Two plates, mirror images, form a toggle clamp's handle. This is the near one; 50,000 a year.

Positions are from the handle's pivot on the arm, handle closed. The inner face lies 6.8 mm from the clamp's middle.
- This pivot and the link pivot (24 back, 9 down): 5 mm rivets. The toggle squeezes the plate between them with 5,700/2 = 2.85 kN.
- Frame wall, directly below in the same plane: top edge 11 down at the pivot, 22.5 down at 32 back, 10 down at 51 back, 9 down from 69 back. The closed handle must rest on it.
- Plastic grip, pushed on from behind: its pocket narrows from 3.5 down and 7.3 up at 78 back to 3.2 down and 2.7 up at 107.5 back. Its floor is open from 76 to 85 back and has a window from 95 to 101.

A hand presses 250 N at 131.5 back, half on each plate. Oil, coolant, 200,000 strokes.

Both pivots, the closed stop and the grip's seat lie in one plane, so a flat blank can hold them all. I stamp it from 2.5 mm C45 strip in a progressive die, which suits 50,000 a year, and nickel plate it.

- The rivet holes carry 2,850/(5 × 2.5), about 230 MPa. Around the link pivot the plate dips to keep some 7 mm from hole centre to edge, and it still clears the wall.
- A foot reaches down to the wall through the opening in the grip's floor. Steel then lands on steel, and the toggle's closed position doesn't depend on plastic.
- The tail tapers to fill the grip's pocket. A 0.6 mm barb under it snaps into the window.
- Just ahead of the foot the plate is about 8.6 mm deep. Half the hand force, 125 N, acts 53.5 mm behind, so 6.7 N m on 31 mm³ gives about 215 MPa.

Between the link pivot and the grip the plate steps 1.3 mm outward.

The model, in OpenSCAD:

```openscad
// Near handle side. The origin lies 15.5 back and 53.5 down from the handle's pivot;
// x runs back, y up, and z outward from the inner face.

$fn = 96;

STRIP = 2.5;
HANDLE_PIVOT = [-15.5, 53.5];
LINK_PIVOT = [8.5, 44.5];
RIVET_D = 5;
WALL_TOP = 44.5;
GRIP_X = 60.5;
CORE_X = 62.5;
BARB_X = 80;
BARB_L = 5;
BARB_H = 0.6;
FOOT_X = [63, 67.5];
THROAT = [CORE_X, 50, 60.8];  // x, floor, roof
TANG_END = [92, 50.3, 56.2];
BARB_Z = THROAT[1] + (TANG_END[1] - THROAT[1]) * (BARB_X - CORE_X) / (TANG_END[0] - CORE_X);

// Corners: x, y and, where rounded, the radius
TANG = [
    [FOOT_X[0], WALL_TOP, 1.3],
    [FOOT_X[1], WALL_TOP, 1.3],
    [FOOT_X[1] + 0.5, THROAT[1] + 0.1, 1.3],
    [BARB_X, BARB_Z],
    [BARB_X, BARB_Z - BARB_H],
    [BARB_X + BARB_L, BARB_Z + 0.1],
    [TANG_END[0], TANG_END[1], 1.5],
    [TANG_END[0], TANG_END[2], 1.5],
    [CORE_X, THROAT[2]]
];
HANDLE = concat(
    [[-22, 49.3, 6], [9, 36.3, 7], [28, 48.3, 20], [FOOT_X[0], 52.2, 1.3]],
    TANG,
    [[GRIP_X - 0.6, 62.6, 1.5], [42, 62.8, 100], [10, 61.4, 80], [-22, 59.2, 5.5]]
);

JOGGLE_X = [12, 56.5];
JOGGLE_ANGLE = 16;
JOGGLE_R = 1.5 * STRIP;
JOGGLE_FLAT = 3.3;
JOGGLE = (2 * JOGGLE_R + STRIP) * (1 - cos(JOGGLE_ANGLE)) + JOGGLE_FLAT * sin(JOGGLE_ANGLE);

tight = JOGGLE_R;
wide = JOGGLE_R + STRIP;
end = TANG_END[0] + 1;
run = JOGGLE / tan(JOGGLE_ANGLE);
shift = STRIP * tan(JOGGLE_ANGLE / 2);
up = JOGGLE_X[0] + wide * tan(JOGGLE_ANGLE / 2);
down = JOGGLE_X[1] + tight * tan(JOGGLE_ANGLE / 2);
inside = [
    [-30, 0],
    [up, 0, wide],
    [up + run, JOGGLE, tight],
    [down, JOGGLE, tight],
    [down + run, 0, wide],
    [end, 0]
];
outside = [
    [end, STRIP],
    [down + run + shift, STRIP, tight],
    [down + shift, JOGGLE + STRIP, wide],
    [up + run - shift, JOGGLE + STRIP, wide],
    [up - shift, STRIP, tight],
    [-30, STRIP]
];

function heading(p, q) = atan2(q[1] - p[1], q[0] - p[0]);

// Signed angle from heading h1 to h2, within half a turn
function turn(h1, h2) = atan2(sin(h2 - h1), cos(h2 - h1));

// Points of an arc tangent to both edges at corner p
function arc(p, r, h, bend) =
    let (
        side = sign(bend),
        back = r * tan(abs(bend) / 2),
        centre = [p[0] - back * cos(h) - side * r * sin(h),
                  p[1] - back * sin(h) + side * r * cos(h)],
        steps = max(8, ceil($fn * abs(bend) / 360))
    )
    [for (i = [0:steps])
        let (t = h + bend * i / steps)
        centre + side * r * [sin(t), -cos(t)]];

module outline(corners) {
    n = len(corners);
    polygon([
        for (i = [0:n - 1])
            let (
                p = corners[i],
                h1 = heading(corners[(i + n - 1) % n], p),
                h2 = heading(p, corners[(i + 1) % n]),
                points = len(p) > 2 ? arc(p, p[2], h1, turn(h1, h2)) : [p]
            )
            for (point = points) point
    ]);
}

intersection() {
    linear_extrude(height = 4 * STRIP, center = true)
        difference() {
            outline(HANDLE);
            for (pivot = [HANDLE_PIVOT, LINK_PIVOT])
                translate(pivot)
                    circle(d = RIVET_D);
        }
    translate([0, 80, 0])
        rotate([90, 0, 0])
            linear_extrude(height = 80)
                outline(concat(inside, outside));
}
```
